- Leads two 4 mm hoses and two 2.5 mm leads through a robot's last joint, and turns the rotor of a rotary union behind it.
- Datum: wrist centre, distances toward the tool along the last axis, in mm.
- Tool flange: Ø23 bore, free from 86 to 94; it carries and turns this part.
- Gear output: Ø18 bore from 80 to 86, to be sealed against grease.
- Gear input: Ø18 bore from 18 to 80, turning round this part at up to 6200 rpm.
- Shaft seal 16 × 22 × 4 at 10 to 14.
- Union rotor: Ø12.6 nose up to 12, with a Ø3 × 15 cross pin at 6. It may sit slightly off centre.
- Torque: seal and union friction only.
- 800 a year.

Hoses and leads need a smooth way past a fast shaft, with grease outside and none inside. The bore is 13 mm throughout, which takes the four lines and slips over the rotor's 12.6 mm nose.

The long middle is Ø16. That suits the shaft seal and leaves 1 mm all round inside the spinning input. The wall is then only 1.5 mm and a lip runs on it, so the tube is C45 steel, turned from rod and ground at the seal's track.

At the tool end a Ø23.05 head presses into the flange. Below it a Ø17.9 collar with a groove for a 1.5 mm O-ring closes the gear's output bore.

The other end is turned down to Ø15 and has two open notches, 3.5 mm wide. They take the cross pin with 0.5 mm of play, so the tube turns the rotor, and parts from it by a straight pull. The clearances of the locating fits between flange and union can alone put the rotor 0.075 mm off centre. In notches 3.1 mm wide it could shift only 0.05 mm to either side across the pin, and the tube would push it sideways twice a turn. At 3.5 mm it has 0.25 mm to either side, more than the 0.2 mm that the nose has in the bore. When the joint reverses, the rotor lags by some 4°, which the four lines take as a slight twist.

The part in CadQuery (millimetres):

```python
"""J6 tube."""

import cadquery as cq

LEAD = 0.5
CORD_GROOVE = (2, 1.2)

HAND = 102
TUBE_SEAT, TUBE_BORE = 18, 13  # the bore of the gear's output, and the tube's own
TUBE_GROOVE_D = TUBE_SEAT - 2 * CORD_GROOVE[1]
J6_OUTPUT_Z = 86
FLANGE_BORE = 23
UNION_SEAL = (16, 22, 4)
DRIVE_PIN = (3, 15)
DRIVE_NOTCH = (3.5, 9)  # width and end; the pin has more room across it than the rotor's nose has in the bore

width, end = DRIVE_NOTCH
top = HAND - 8
nose_r = DRIVE_PIN[1] / 2
seal_r = UNION_SEAL[0] / 2
seat_r = (TUBE_SEAT - 0.1) / 2
flange_r = (FLANGE_BORE + 0.05) / 2
bore_r = TUBE_BORE / 2

# The (radius, z) corners: up the outside, then down the bore
profile = [
    (nose_r - LEAD, 3),
    (nose_r, 3 + LEAD),
    (nose_r, end),
    (seal_r, end + seal_r - nose_r),
    (seal_r, 80.5),
    (seat_r, 80.5 + seat_r - seal_r),
    (seat_r, J6_OUTPUT_Z),
    (flange_r - LEAD, J6_OUTPUT_Z),
    (flange_r, J6_OUTPUT_Z + LEAD),
    (flange_r, top - LEAD),
    (flange_r - LEAD, top),
    (bore_r + LEAD, top),
    (bore_r, top - LEAD),
    (bore_r, 3 + LEAD),
]

tube = cq.Workplane("XZ").polyline(profile).close().revolve(360, (0, 0), (0, 1))

groove = (
    cq.Workplane("XY", origin=(0, 0, 82.5))
    .circle(TUBE_SEAT)
    .circle(TUBE_GROOVE_D / 2)
    .extrude(CORD_GROOVE[0])
)
notch = cq.Workplane("XY").box(TUBE_SEAT, width, end, centered=(True, True, False))

result = tube.cut(groove).cut(notch)
```
